Between a flat steel clip and the moulded body of a small angle sensor there is a gap of 0.8 mm. A soft filler has to press the sensor into its pocket without loading its rotor.

- Along the clip, from its screw's axis: the sensor body starts at 1.6, the clear hole round its rotor at 2.9, and the clip ends at 2.8.
- The clip is 5 wide, with 0.6 corner radii.
- Wanted push: 2 to 3 N at nominal sizes, and never lost over the years although sizes vary by about 0.1.
- The filler must stay on the clip while the clip is screwed on from below.
- Warm electronics bay, some dew.
- One for each servo, 6,000 servos a year.

Only the strip from 1.6 to 2.8 is usable, so the pad is 1.1 wide. Its length of 4.2 stays within the clip's 5 mm, and round ends keep it off the clip's corners.

It is 1.0 thick in a 0.8 gap, a squeeze of a fifth. A size error of 0.1 halves that squeeze or adds half to it, but contact remains. With an area of 4.4 mm² and a soft grade of about 2.5 MPa, the push is 0.2 × 2.5 × 4.4 = 2.2 N.

Silicone keeps its spring in warmth and does not mind dew. Cut from self-adhesive sheet with a die milled from solid steel, the pad sticks to the clip and goes in with it. A steel-rule die will not do: rule does not bend cleanly round ends of 0.55 radius, and it holds only about 0.25, where the strip leaves 0.1 to spare.

CAD program (build123d, mm):

```python
"""Sensor pad. The origin is the middle of its glued face, 2.2 from the clip screw's axis; x runs along the clip and z toward the sensor."""

from build123d import *

PAD_W = 1.1
PAD_L = 4.2
PAD_T = 1

with BuildPart() as pad:
    with BuildSketch():
        SlotOverall(PAD_L, PAD_W, rotation=90)
    extrude(amount=PAD_T)

result = pad.part
```
